This piece carries the magnets of a direct-drive wind generator and passes their torque to the shaft.

All radii are from the shaft's axis. The shaft's seat is 30.03 mm across, with a key 8 mm wide and 100 mm long that stands 3 mm proud of a 30 mm circle. The stator is 110 mm long, and this piece should match it. There are 14 poles. Each pole's magnets have a flat base 18.4 mm wide at radius 44, flanks that lean in by 8° toward the outside, and a back at radius 50. They are glued in, but must stay put if the glue fails.

The field in the gap is about 1 T. The worst torque is 105 N m, when the machine is shorted to brake it; speed reaches 800 rpm. The head sits on a slender mast, so save weight. Build rate: 1,500 a year.

The core must carry flux and hold magnets, and it needs 14 accurate grooves. Stamped 0.5 mm laminations of M400-50A give both: 220 of them interlock into a 110 mm stack, with no machining of the grooves.

The outside is 94 mm, so each groove is 3 mm deep in the middle. Its flanks follow the magnet's 8° with 0.05 mm a side for glue, and this dovetail still holds a magnet that has come loose.

Under the magnets a rim 6.5 mm thick carries half a pole's flux, at about 1.4 T. Inside it the iron does little, so windows leave seven spokes 5 mm wide and save about 2 kg. Seven spokes suit seven pole pairs: every pair sees the same iron. Braking bends the spokes to no more than about 10 MPa.

The bore is ground to 30 mm for a press fit on the 30.03 mm seat. The keyway gives the torque a positive path.

The part in CadQuery (millimetres):

```python
"""Rotor core."""

import math
import cadquery as cq

GLUE = 0.1
KEY_W = 8
KEYWAY_RISE = 3.3
CORE_L = 110
STATOR_BORE = 102
POLES = 14
AIR_GAP = 1
MAGNET_R = STATOR_BORE / 2 - AIR_GAP
MAGNET_T, MAGNET_W, MAGNET_DOVETAIL = 6, 18.4, 8
ROTOR_CORE_D, CORE_SEAT_D = 94, 30
SPOKES, SPOKE_W, SPOKE_ROOT_R, CORE_HUB_D, CORE_RIM_BORE = 7, 5, 3, 42, 75


def magnet_groove(play=0):
    """A flat base and dovetailed flanks, open through the rim."""
    base, half = MAGNET_R - MAGNET_T, MAGNET_W / 2 + play
    top = half - (MAGNET_T + 1) * math.tan(math.radians(MAGNET_DOVETAIL))
    return (
        cq.Workplane("XY")
        .polyline([(base, -half), (MAGNET_R + 1, -top), (MAGNET_R + 1, top), (base, half)])
        .close()
        .extrude(CORE_L)
    )


groove = magnet_groove(GLUE / 2)

keyway_reach = CORE_SEAT_D / 2 + KEYWAY_RISE
keyway = cq.Workplane("XY").center(keyway_reach / 2, 0).rect(keyway_reach, KEY_W).extrude(CORE_L)

windows = (
    cq.Sketch()
    .circle(CORE_RIM_BORE / 2)
    .circle(CORE_HUB_D / 2, mode="s")
    .parray(CORE_RIM_BORE / 2, 0, 360, SPOKES)
    .rect(CORE_RIM_BORE, SPOKE_W, mode="s")
    .reset()
    .vertices()
    .fillet(SPOKE_ROOT_R)
)

core = (
    cq.Workplane("XY")
    .circle(ROTOR_CORE_D / 2)
    .circle(CORE_SEAT_D / 2)
    .extrude(CORE_L)
    .cut(keyway)
    .cut(cq.Workplane("XY").placeSketch(windows).extrude(CORE_L))
)
for i in range(POLES):
    core = core.cut(groove.rotate((0, 0, 0), (0, 0, 1), i * 360 / POLES))

result = core
```
